- Back half of a toy robot's forearm. With the front half it encloses a fixed elbow ball and a small lamp board, and it must come off to free the board.
- Datum: centre of the ball; the forearm's axis runs down from it (mm).
- Ball: 25 in diameter, cut flat 4.1 above its centre, and cemented to the front half only. Level with the centre, a slot 2.6 wide, open to the back, reaches from about 2 to 9 outboard of the axis.
- Front half's outside radius: 14.8 at 0.8 above the centre, 17.3 at 17 below, 15.5 at 34.6 below.
- Front half's bosses: on the axis, 17.2 and 28 below. Each is 4.4 across, with a 1.8 hole and a 3.8 tip that stands 1 past the seam.
- Lamp board: 28 in diameter, 1 thick, lower face 33.5 below. Two wires run down to it.
- A collar that stays on the front half starts 34.7 below.
- The shoulder slips at 70 mN m, so the hand, whose tip is 57 below, sees about 1 N while the arm swings. Against the arm's stops, sideways and in a fall, nothing limits the force.
- White, visible, 100,000 a year.

The shoulder's slip spares the forearm only while the arm swings, so the shell must also bear a child's pull. 90 N, the usual test pull for toys, across the hand's tip, 57 mm from the ball, is 5.1 N m. If one half barrel took it all, with a section modulus of about 143 mm³ at the cored seat, it would see 36 N/mm², still under the 40 or so that ABS bears, and the front half shares the load. A shell of ABS with about 1.5 mm of wall will do; falls are left to the toy's drop test. It is moulded as a half barrel that opens straight from the seam.

Left solid, the band round the ball's seat would be up to 4 mm thick and the round bosses on the sides over 3 mm, and the white face would show sink marks there. So both are cored from inside to about 1.5 mm, and about 2 mm at the thickest: the seat by a groove from 1.4 mm above the ball's centre, clear of the rib, down to a 1 mm lip at its foot, and each boss by a pocket 10 mm across, open at the seam. The rib is left standing on the groove's floor. It is 1 mm thick, as one of 1.4 mm would be nearly as thick as the wall behind it and mark the face too.

The upper end has a spherical seat of 12.54 mm radius, 3.9 mm either side of the ball's centre, so the ball can't pull out once the halves are closed. A 1 mm rib in the seat enters the ball's slot with a little play and places the forearm's turn; the cement between the ball and the front half fixes it.

At the lower end, a groove 1.1 mm wide holds the edge of the lamp board without screws or cement. The shell stops 0.1 mm short of the collar. Two screws are then all that hold it, and lifting it off frees the board.

The screws go in from the back, where they are out of sight, with their heads 2.5 mm from the seam in deep wells. A round boss on each side and a plate 0.45 mm proud are styling.

The part in build123d (millimetres):

```python
"""Dome forearm rear.

The origin is on the forearm's axis, 2 mm above the ball's centre; z points up, y to the back and x outboard.
Some functions can also draw the front half (side -1) and the other arm's forearm, which ends in a fist; neither is drawn here."""

import math
from functools import cache
from build123d import *

WALL = 1.5
DRAFT = 1
RIB_DRAFT = 0.6
CEMENT = 0.04  # room round the ball; only the front half's is filled with cement
PLAY = 0.2  # on the diameter of the recess for a boss's tip
PILOT_D = 1.8
CLEAR_D = 2.6
BOSS_D, SPIGOT_D, WELL_D, TUBE_D = 4.4, 3.8, 4.9, 7.2
SPIGOT, SEAT = 1, 2.5  # from the seam to a boss's tip, and to the screw's head
BALL_R = 12.5
BALL_TOP = 3.9
BALL_Z = -2  # where the forearm grips the ball of the upper arm
BARREL = [(14.8, BALL_Z + 0.8), (17.3, -19), (15.5, -36.6)]
DISC_Z = -20.2
DISC = [(0, 18.3), (1, 18.3), (4, 18.45), (4.4, 18.9), (5.4, 18.8), (6.1, 18.2), (6.4, 15), (0, 15)]  # on each side: radius, x
FOREARM_SCREWS = [(0, -19.2), (0, -30)]
COLLAR_Z = (BARREL[-1][1], -46.1)
SNOUT_R, SNOUT_Z = 14.4, -43
LAMP_BOARD_D = 28
LAMP_BOARD_T = 1
LAMP_BOARD_Z = -35.5
WRIST_Z = -44.2
WRIST = (6, 8)  # half width and half height of the fist's neck


def point(axis, u, v, w):
    """The point w along the axis; u and v are the other two coordinates in their usual order."""
    return Vector({"x": (w, u, v), "y": (u, w, v), "z": (u, v, w)}[axis])


def rect(u0, u1, v0, v1, r=0):
    return [(u0, v0, r), (u1, v0, r), (u1, v1, r), (u0, v1, r)]


def outline(corners, axis, w, grow=0):
    """A closed outline through corners (u, v, radius), moved outward by grow."""
    spots = [Vector(c[0], c[1]) for c in corners]
    hand = math.copysign(1, sum(a.cross(b).Z for a, b in zip(spots, spots[1:] + spots[:1])))
    runs = []
    for before, here, after, corner in zip(spots[-1:] + spots, spots, spots[1:] + spots[:1], corners):
        a, b = (here - before).normalized(), (after - here).normalized()
        turn = math.atan2(a.cross(b).Z, a.dot(b))
        tip = here + Vector(a.Y + b.Y, -a.X - b.X) * (hand * grow / (1 + a.dot(b)))
        r = max(corner[2] + grow * hand * math.copysign(1, turn), 0.1) if len(corner) > 2 and corner[2] else 0
        back = r * math.tan(abs(turn) / 2)
        runs.append([tip - a * back, tip + (b - a).normalized() * r * (1 / math.cos(turn / 2) - 1), tip + b * back] if r else [tip])
    runs = [[point(axis, p.X, p.Y, w) for p in run] for run in runs]
    edges = []
    for run, following in zip(runs, runs[1:] + runs[:1]):
        edges += [Edge.make_three_point_arc(*run)] if len(run) > 1 else []
        edges.append(Edge.make_line(run[-1], following[0]))
    return Wire(edges)


def prism(corners, axis, start, end, draft=DRAFT, grow=0):
    """The outline drawn from start to end along the axis, narrowing by the draft (widening, if that is negative)."""
    foot = outline(corners, axis, start, grow)
    if not draft:
        return Solid.extrude(Face(foot), point(axis, 0, 0, end - start))
    return Solid.make_loft([foot, outline(corners, axis, end, grow - abs(end - start) * math.tan(math.radians(draft)))], ruled=True)


def post(axis, at, d, start, end, draft=0):
    """A round post or hole, d across at its start, narrowing by the draft."""
    way = point(axis, 0, 0, end - start)
    plane = Plane(point(axis, *at, start), point(axis, 1, 0, 0), way)
    if not draft:
        return Solid.make_cylinder(d / 2, way.length, plane)
    return Solid.make_cone(d / 2, d / 2 - way.length * math.tan(math.radians(draft)), way.length, plane)


def turned(profile, axis, at=(0, 0), seam=(1, 0), angle=360):
    """The profile (radius, place along the axis) turned about the axis; three points in a list are an arc."""
    runs = [[point(axis, at[0] + r * seam[0], at[1] + r * seam[1], w) for r, w in (p if isinstance(p, list) else [p])] for p in profile]
    edges = []
    for run, following in zip(runs, runs[1:] + runs[:1]):
        edges += [Edge.make_three_point_arc(*run)] if len(run) > 1 else []
        edges += [Edge.make_line(run[-1], following[0])] if run[-1] != following[0] else []
    return Solid.revolve(Face(Wire(edges)), angle, Axis(point(axis, *at, 0), point(axis, 0, 0, 1)))


def half_turned(profile, axis, side, at=(0, 0)):
    """The front (side -1) or back (side 1) half of a profile that is turned about x or z."""
    return turned(profile, axis, at, (side, 0) if axis == "z" else (0, -side), 180)


def flipped(shape):
    return shape.mirror(Plane.YZ)


def both(shape):
    return [shape, flipped(shape)]


def boss(axis, at, seam, side, length=30):
    """A boss for a tapping screw, cored right down to the wall."""
    return post(axis, at, BOSS_D, seam, seam + side * length, -RIB_DRAFT) - post(axis, at, PILOT_D, seam, seam + side * min(length, 22), RIB_DRAFT)


def spigot(axis, at, seam, side):
    """A boss's tip, which finds the other half."""
    tip = seam - side * SPIGOT
    return turned([(PILOT_D / 2, seam), (SPIGOT_D / 2, seam), (SPIGOT_D / 2, tip + side * 0.3), (SPIGOT_D / 2 - 0.3, tip), (PILOT_D / 2, tip)], axis, at)


def well_tube(axis, at, seam, side, length=30):
    return post(axis, at, TUBE_D, seam, seam + side * length, -RIB_DRAFT)


def well(axis, at, seam, side, length=40):
    """The recess for the spigot, the screw's hole, and the way down to its head."""
    steps = [(0, -1), ((SPIGOT_D + PLAY) / 2, -1), ((SPIGOT_D + PLAY) / 2, SPIGOT), (CLEAR_D / 2, SPIGOT), (CLEAR_D / 2, SEAT), (WELL_D / 2, SEAT), (WELL_D / 2 + length * math.tan(math.radians(RIB_DRAFT)), length), (0, length)]
    return turned([(r, seam + side * w) for r, w in steps], axis, at)


def elbow_key():
    """A rib in the forearm's socket that clocks the ball."""
    return Pos(0, 0, BALL_Z) * (prism([(5, -0.45), (14, -0.54), (14, 0.54), (5, 0.45)], "x", 3, 8.5, 0) - Solid.make_sphere(BALL_R - 1.1))


def barrel(inset=0):
    return [(r - inset, z) for r, z in BARREL]


def forearm_room(side, fist, swell=0):
    """The ball's socket, the hollow, and the pocket of the fist's flange or the groove of the lamp board."""
    r, lip = BALL_R + CEMENT + swell, LAMP_BOARD_D / 2 - 1.2
    mouth = math.sqrt(BALL_R ** 2 - BALL_TOP ** 2) + CEMENT + swell
    top, foot = BALL_Z + BALL_TOP, BALL_Z - BALL_TOP
    on_ball = lambda rise: (math.sqrt(BALL_R ** 2 - rise ** 2) + CEMENT + swell, BALL_Z + rise)
    seat = [[(mouth, top), (r, BALL_Z), (mouth, foot)]]
    if side > 0:  # a groove cores the seat's band to the wall, and leaves a thin lip at its foot
        seat = [[on_ball(BALL_TOP), on_ball(2.7), on_ball(1.4)], (13 + swell, BALL_Z + 1.35), (13.3 + swell, BALL_Z + 0.8), (14.25 + swell, foot + 1.05),
                [on_ball(1 - BALL_TOP), on_ball(0.5 - BALL_TOP), on_ball(-BALL_TOP)], (14.3 + swell, foot - 0.05)]
    socket = [(0, top + 0.6), (mouth + 0.3, top + 0.6), *seat, [(14.3 + swell, foot - 0.7), (BARREL[1][0] - WALL + swell, BARREL[1][1]), (14.55 + swell, -33.2)]]
    if fist:
        return half_turned([*socket, (14 + swell, WRIST_Z + 3), (12 + swell, WRIST_Z + 1.7 - swell), (0, WRIST_Z + 1.5 - swell)], "z", side)
    groove = [(lip, LAMP_BOARD_Z + LAMP_BOARD_T + 0.1), (LAMP_BOARD_D / 2 + 0.2, LAMP_BOARD_Z + LAMP_BOARD_T + 0.05), (LAMP_BOARD_D / 2 + 0.2, LAMP_BOARD_Z - 0.05), (lip, LAMP_BOARD_Z - 0.1)]
    past = (SNOUT_Z if side < 0 else COLLAR_Z[0] - 0.5) - 0.6
    end = [(14.7, -35.9), (13.5, -36.2), (13.5, past)] if swell else [(lip, -33.45), *groove, (lip, past)]
    return half_turned([*socket, *end, (0, past)], "z", side)


def wrist_notch(side):
    return prism(rect(-WRIST[0] - 0.1, WRIST[0] + 0.1, WRIST_Z - 0.6, WRIST_Z + 2.5), "y", 0, side * (WRIST[1] + 0.1), RIB_DRAFT)


@cache
def forearm_shell(side, fist):
    top = [*((r, BALL_Z + z) for r, z in ((0, BALL_TOP + 0.4), (12.6, BALL_TOP + 0.25), (13.3, BALL_TOP - 0.3), (13.6, 2.2), (14.3, 1.9))), barrel()]
    # Only the front half reaches into the collar, so the rear comes off and frees the lamp board
    snout = [(SNOUT_R, COLLAR_Z[0] - 0.05), (SNOUT_R, SNOUT_Z + 0.5), (0, SNOUT_Z + 0.45)] if side < 0 else [(0, COLLAR_Z[0] - 0.05)]
    end = [[BARREL[-1], (16.6, -40), (14.2, WRIST_Z + 0.3)], (0, WRIST_Z)] if fist else snout
    inside = [elbow_key(), *(well_tube("y", at, 0, 1) for at in FOREARM_SCREWS)] if side > 0 else [boss("y", at, 0, -1) for at in FOREARM_SCREWS]
    swollen = lambda by: half_turned([(0, BARREL[0][1]), barrel(-by), (0, BARREL[-1][1])], "z", side)
    with BuildPart() as shell:
        add(half_turned(top + end, "z", side))
        add(prism([(12.5, -5, 1), (25, -5), (25, -33.5), (12.5, -33.5, 1), (14.3, -19, 40)], "y", 0, side * 14) & swollen(0.45))  # plate on the outer side
        add(both(half_turned(DISC, "x", side, (0, DISC_Z))))
        if side < 0:  # a lug on the top ring, and a panel line with a jog
            add(prism(rect(-1.6, 1.6, BALL_Z + 1.2, BALL_Z + BALL_TOP - 0.1, 0.4), "y", -12.8, -14.5, 5))
            add(prism([(-0.5, -3), (0.5, -3), (0.5, -26), (-1.5, -28.5), (-1.5, -35), (-2.5, -35), (-2.5, -28.1), (-0.5, -25.6)], "y", -10, -20, 0) - swollen(-0.3), mode=Mode.SUBTRACT)
        add(forearm_room(side, fist).cut(*inside), mode=Mode.SUBTRACT)
        if fist:
            add(wrist_notch(side), mode=Mode.SUBTRACT)
        if side > 0:
            pocket = post("x", (0, DISC_Z), 10, 14, 18) & prism([(13, -6), (17.1, -6), (16.9, 6), (13, 6)], "z", DISC_Z - 6, DISC_Z + 6, 0)
            add(both(pocket), mode=Mode.SUBTRACT)  # cores the side bosses; its floor leans by the draft
            add([well("y", at, 0, 1) for at in FOREARM_SCREWS], mode=Mode.SUBTRACT)
        else:
            add([spigot("y", at, 0, -1) for at in FOREARM_SCREWS])
    return shell.part


result = forearm_shell(1, False)
```
